- End stop on a sliding tube that guides a compression spring in a robot's leg. It keeps the tube from being pushed out when the leg goes slack, once a stride.
- Tube: stainless, 10 mm outside, with a cord running through it. The collar sits at its free end.
- It lands on a flat printed plastic face round a 12 mm hole, concentric with the tube.
- A load cell's end passes beside the tube, 8 mm from its axis.
- The spring still pushes 9 N when the collar lands.
- It must be fitted with the tube already finished. Four a year.

The diameter has a narrow window. It must be more than the 12 mm hole and less than the 16 mm that the load cell allows. I take 14 mm, which leaves 1 mm to the cell. After the 0.3 mm chamfer a ring from 12 to 13.4 mm lands on the plastic, about 28 mm², so 9 N presses with only 0.3 MPa.

It is a plain ring, 5 mm long, glued on. A cross pin would get in the cord's way, and a grub screw could dent the tube's 1 mm wall. The reamed bore is 10.05 mm, which leaves a thin, even glue line and keeps the collar square, and the joint has about 138 mm² for 9 N, since the 0.3 mm chamfers in the collar's bore and on the tube's end leave 4.4 mm of its length.

Free-cutting stainless is turned, reamed and parted off from bar. The landing end is faced in the same chucking as the bore.

The model, in FreeCAD:

```python
"""Tube collar."""

import FreeCAD as App
import Part
from FreeCAD import Vector

LEAD_IN = 0.3
TUBE_D = 10
COLLAR_D, COLLAR_L, COLLAR_BORE = 14, 5, TUBE_D + 0.05
UP = Vector(0, 0, 1)


def bore(shape, at, along, d, depth):
    return shape.cut(Part.makeCylinder(d / 2, depth, at, along))


collar = Part.makeCylinder(COLLAR_D / 2, COLLAR_L)
collar = bore(collar, Vector(0, 0, 0), UP, COLLAR_BORE, COLLAR_L)
top_edges = [e for e in collar.Edges if abs(e.CenterOfMass.z - COLLAR_L) < 1e-4]
collar = collar.makeChamfer(LEAD_IN, top_edges)

result = collar
Part.show(result)
```
